A frame is needed to hold the window of a lamp head down on its seal, 5,000 a year, outdoors and open to knocks. Take x and y from the head's tilt axis and heights from the tops of ten bosses with M3 threads, at x 0, y 21.2 and 113.8; x ±56, y 113.8; x ±84.8, y 14 and 86; and x ±66, y -19.8. Pressed home, the window's face is level with the bosses; until then its seal, 3 mm thick when free and 2 when pressed, holds it 1 mm higher. Its edge lies 4.4 mm inside their centres, with a foam seal, 3.4 wide, beneath; the lenses begin further in. The housing's rim stands 2.4 up round the frame. Inside, it measures x -88.4 to 88.4 and y -23.4 to 117.4, with a notch at the bottom, 51 wide at y 17.6 and 97 at y -23.4. The rim's corners have radii of 17.4 at the top, 12.4 at the bottom, 5.4 at the notch's mouth and 12.6 at its inner end. The screws have pan heads, 5.6 across.

The frame's job is to press evenly, so its inner edge reaches over the whole 3.4 mm of the seal and no further, which keeps it out of the beams. The opening flares outward by 5 degrees.

Outside, it follows the housing's rim with about 0.2 mm of play. At 3 mm thick it stands 0.6 mm above that rim, so a knock lands on the frame before the window. It bottoms on the bosses, and the seal's squeeze doesn't depend on how hard the screws are turned.

Ten 3.3 mm holes take the screws, with seats 5.9 across and 1 mm deep for their heads. Between the edges the face has grooves, 1 mm deep and broken by 2 mm webs. I mould it in PA6 with 30 percent glass, which is stiff enough for a narrow ring and takes the pressure of the screw heads.

The part in FreeCAD (millimetres):

```python
"""Bezel."""

import math

import FreeCAD as App
import Part
from FreeCAD import Vector

HEAD_HALF = [(24, 15, 10), (47, -26, 8), (91, -26, 15), (91, 120, 20)]
RIM = 2.5
WINDOW_INSET = 14
BEZEL_SCREWS = [(0, 113.8), (0, 21.2), *((s * x, y) for s in (-1, 1) for x, y in ((56, 113.8), (84.8, 86), (84.8, 14), (66, -19.8)))]


def tan(degrees):
    return math.tan(math.radians(degrees))


def mirrored(half):
    return half + [(-x, y, r) for x, y, r in reversed(half)]


def corners(plan, inset=0, narrowing=0):
    """Each corner moved in by inset, then by narrowing about the same bend centre: its point, radius, and the ways in and out."""
    for a, b, c in zip(plan[-1:] + plan[:-1], plan, plan[1:] + plan[:1]):
        u = Vector(b[0] - a[0], b[1] - a[1], 0).normalize()
        v = Vector(c[0] - b[0], c[1] - b[1], 0).normalize()
        turn = math.copysign(1, u.cross(v).z)
        radius = max(b[2] - inset * turn, min(b[2], 2)) - narrowing * turn
        shift = (inset + narrowing) / (1 + u.dot(v))
        yield Vector(b[0], b[1], 0) + Vector(-u.y - v.y, u.x + v.x, 0) * shift, radius, u, v


def outline(plan, z, inset=0, narrowing=0):
    """The outline of a plan at height z, with its corners rounded."""
    bends = []
    for p, r, u, v in corners(plan, inset, narrowing):
        p.z = z
        half = math.acos(u.dot(v)) / 2
        bends.append((p - u * (r * math.tan(half)), p + (v - u).normalize() * (r * (1 / math.cos(half) - 1)), p + v * (r * math.tan(half))))
    start = bends[0][2]
    edges = []
    for a, middle, b in bends[1:] + bends[:1]:
        edges.append(Part.LineSegment(start, a).toShape())
        edges.append(Part.Arc(a, middle, b).toShape())
        start = b
    return Part.Wire(edges)


def drafted(plan, z0, z1, draft, inset=0):
    """A plan drawn at z0 that narrows toward z1."""
    narrowing = abs(z1 - z0) * tan(draft)
    return Part.makeLoft([outline(plan, z0, inset), outline(plan, z1, inset, narrowing)], True, True)


def posts(points, d, z0, z1, draft=1):
    """Round core pins, d across at z0, that grow toward z1."""
    h = z1 - z0
    pin = Part.makeCone(d / 2, d / 2 + h * tan(draft), h)
    pins = []
    for x, y in points:
        # The seam faces the middle of the part, clear of the rim
        turn = App.Rotation(Vector(0, 0, 1), 180 if x > 0 else 0)
        post = pin.copy()
        post.Placement = App.Placement(Vector(x, y, z0), turn)
        pins.append(post)
    return pins


HEAD = mirrored(HEAD_HALF)

grooves = (
    drafted(HEAD, 3, 2, 5, RIM + 1.2)
    .cut(drafted(HEAD, 2, 3, 5, WINDOW_INSET - 3))
    .cut([Part.makeBox(200, 2, 8, Vector(-100, y - 1, -4)) for y in (50, 101, -6)])
    .cut([Part.makeBox(2, 20, 8, Vector(x - 1, 103, -4)) for x in (-28, 28)])
)

bezel = (
    drafted(HEAD, 0, 3, 2, RIM + 0.3)
    .cut(drafted(HEAD, 3, 0, 5, WINDOW_INSET - 0.3))
    .cut(grooves)
    .cut(posts(BEZEL_SCREWS, 3.3, 0, 3))
    .cut(posts(BEZEL_SCREWS, 5.9, 2, 3))
    .removeSplitter()
)

result = bezel
Part.show(result)
```
